This rotating hub joins a strain wave gear's cup to a robot link and carries 35 N m in a knock; we need 300 a year, and its front end is exposed to room air. From the rear face of its rear bearing, a 25 x 37 x 7 bearing sits at 0 to 7 mm and a 35 x 47 x 7 bearing at 10.2 to 17.2 mm, held by a 35 x 1.5 circlip over a 0.3 mm shim with 500 N of preload, while the housing ends at 19 mm. Behind the hub's zero face come a 1 mm disc, the cup (11 mm bore, 2.4 mm boss) and a 2 mm clamp ring, under six M4 screws on 17 mm whose heads reach in to a 5 mm radius, with a 2.5 mm dowel at 9.25 mm radius; a 4 mm sensing shaft with an M3 end screws in on the axis, and in front a flange with a central pilot takes eight M4 screws on 26 mm.

The exposed front and the ground journals rule out a coating, so I turn the hub from stainless 303, which also cuts and taps well. Both journals and the cup's pilot are ground in one holding, to 35.01, 25.01 and 10.99 mm; a relief 1.1 mm wide lets the wheel run out at the step.

The pilot is 5 mm long. Disc, cup and clamp ring add up to 5.4 mm, so it ends 0.4 mm short of the screws' heads that reach over it. Inside it a 4 mm socket centres the sensing shaft ahead of its M3 thread.

The front face stands at 21.5 mm, 2.5 mm proud of the housing. An 18 mm pocket, 8 mm deep, centres the flange and saves about 16 g. The cup's blind holes stop 2.8 mm below its floor, so grease can't get through. The flange's threads have 1.5 mm of metal to the circlip's groove.

CAD program (CadQuery, mm):

```python
"""Output hub."""

import math
import cadquery as cq

METRIC = {2.5: (0.45, 2.05, 2.7, 4.5, 2.5, 2), 3: (0.5, 2.5, 3.4, 5.5, 3, 2.5), 4: (0.7, 3.3, 4.2, 7, 4, 3)}
DRILL_POINT = 140
TAP_LEAD = 3  # pitches drilled past a blind thread
MOUTH = 0.1  # countersink round a tapped hole
LEAD_IN = 0.5
EDGE = 0.3
CLOSE = 0.01  # play of the seats that centre the gear's parts
DOWEL_GRIP = 0.01
DOWEL_ROOM = 0.5
RIB_H = 3.2
OUT_BEARING, BACK_BEARING = (35, 47, 7), (25, 37, 7)
HUB_D, HUB_BACK_D = OUT_BEARING[0] + CLOSE, BACK_BEARING[0] + CLOSE  # k5 in the bearings
HUB_NOSE = 4  # above the circlip's seat
HUB_SHIM_T = 0.3
HUB_STEP = BACK_BEARING[2] + RIB_H
HUB_L = HUB_STEP + OUT_BEARING[2] + HUB_SHIM_T + HUB_NOSE
HUB_PILOT_L = 5  # ends inside the cup's clamp ring, clear of its screws' heads
HUB_POCKET_D, HUB_POCKET_H = 18, 8
HUB_TAP, CUP_TAP = 7.5, 8
RELIEF_W, RELIEF_DEPTH = 1.1, 0.2  # run-out for the grinding wheel
HUB_CLIP = dict(groove=33, slot=1.6, thick=1.5, back=3.9, lug=5.6, wide=5, gap=5, eye=2.5)
FLANGE_PCD = 26
FLANGE_HOLES = 8
FLANGE_TURN = 22.5
FLANGE_THREAD = 4
CUP_BORE = 11
CUP_PCD = 17
CUP_SCREWS = 6
CUP_THREAD = 4
CUP_DOWEL_D = 2.5
CUP_DOWEL_IN = 5
CUP_DOWEL_PCD = 18.5
CUP_DOWEL_ANGLE = 30
ROD_BEARING = (4, 7, 2.5)  # bore, outside and width of the sensing shaft's own bearing; the hub's socket is as wide as its bore
ROD_PILOT_L = 4
ROD_THREAD = 3
ROD_TAP = 7


def polar(radius, angles):
    return [(radius * math.cos(math.radians(a)), radius * math.sin(math.radians(a))) for a in angles]


def spaced(count, start=0):
    return [start + k * 360 / count for k in range(count)]


def chamfered(points):
    """Corners (diameter, z) of a turned contour as (radius, z); a third number chamfers that corner."""
    corners, out = [(p[0] / 2, p[1]) for p in points], []
    for k, (r, z) in enumerate(corners):
        if len(points[k]) == 2:
            out.append((r, z))
            continue
        for r1, z1 in (corners[k - 1], corners[(k + 1) % len(corners)]):
            share = points[k][2] / math.hypot(r1 - r, z1 - z)
            out.append((r + (r1 - r) * share, z + (z1 - z) * share))
    return [p for k, p in enumerate(out) if math.dist(p, out[k - 1]) > 1e-6]


def turned(points):
    return cq.Workplane("XZ").polyline(chamfered(points)).close().revolve(360, (0, 0, 0), (0, 1, 0))


def drill_depth(thread, depth):
    return depth + TAP_LEAD * METRIC[thread][0]


def point_length(diameter):
    return diameter / 2 / math.tan(math.radians(DRILL_POINT / 2))


def tapped_hole(thread, depth):
    """A countersunk tapped hole that goes down from z = 0, with its drilled end."""
    core, end = METRIC[thread][1], drill_depth(thread, depth)
    return turned([(0, 0), (thread + 2 * MOUTH, 0), (thread, -MOUTH), (thread, -depth), (core, -depth), (core, -end), (0, -end - point_length(core))])


def dowel_hole(diameter, depth):
    """A reamed hole that goes down from z = 0 and grips its dowel."""
    bore, end = diameter - DOWEL_GRIP, depth + DOWEL_ROOM
    return turned([(0, 0), (bore + 2 * MOUTH, 0), (bore, -MOUTH), (bore, -end), (0, -end - point_length(bore))])


def on_face(hole, points, z, looks_up=True):
    if not looks_up:
        hole = hole.rotate((0, 0, 0), (1, 0, 0), 180)
    return cq.Workplane("XY", origin=(0, 0, z)).pushPoints(points).eachpoint(lambda loc: hole.val().moved(loc), True)


FLANGE_BOLTS = polar(FLANGE_PCD / 2, spaced(FLANGE_HOLES, FLANGE_TURN))
CUP_BOLTS = polar(CUP_PCD / 2, spaced(CUP_SCREWS))
CUP_DOWEL = polar(CUP_DOWEL_PCD / 2, [CUP_DOWEL_ANGLE])
HUB_GROOVE = HUB_L - HUB_NOSE + HUB_CLIP["thick"] - HUB_CLIP["slot"]  # the preload holds the circlip against the groove's outer wall


def hub_contour():
    """Outside, from the flange's end: nose, circlip groove, upper journal, relief, lower journal, pilot of the cup."""
    outer, neck = HUB_GROOVE + HUB_CLIP["slot"], HUB_BACK_D - 2 * RELIEF_DEPTH
    groove = [(HUB_D, outer), (HUB_CLIP["groove"], outer), (HUB_CLIP["groove"], HUB_GROOVE), (HUB_D, HUB_GROOVE)]
    relief = [(HUB_D, HUB_STEP, EDGE), (neck, HUB_STEP), (neck, HUB_STEP - RELIEF_W), (HUB_BACK_D, HUB_STEP - RELIEF_W)]
    return [(HUB_D, HUB_L, LEAD_IN), *groove, *relief, (HUB_BACK_D, 0, EDGE), (CUP_BORE - CLOSE, 0), (CUP_BORE - CLOSE, -HUB_PILOT_L, LEAD_IN)]


ROD_SEAT = ROD_PILOT_L - HUB_PILOT_L

socket = [(ROD_BEARING[0], -HUB_PILOT_L, EDGE), (ROD_BEARING[0], ROD_SEAT), (0, ROD_SEAT)]  # pilot of the sensing shaft
pocket = [(0, HUB_L - HUB_POCKET_H), (HUB_POCKET_D, HUB_L - HUB_POCKET_H), (HUB_POCKET_D, HUB_L, EDGE)]
hub = (
    turned(hub_contour() + socket + pocket)
    .cut(on_face(tapped_hole(FLANGE_THREAD, HUB_TAP), FLANGE_BOLTS, HUB_L))
    .cut(on_face(tapped_hole(CUP_THREAD, CUP_TAP), CUP_BOLTS, 0, False))
    .cut(on_face(dowel_hole(CUP_DOWEL_D, CUP_DOWEL_IN), CUP_DOWEL, 0, False))
    .cut(on_face(tapped_hole(ROD_THREAD, ROD_TAP), [(0, 0)], ROD_SEAT, False))
)

result = hub
```
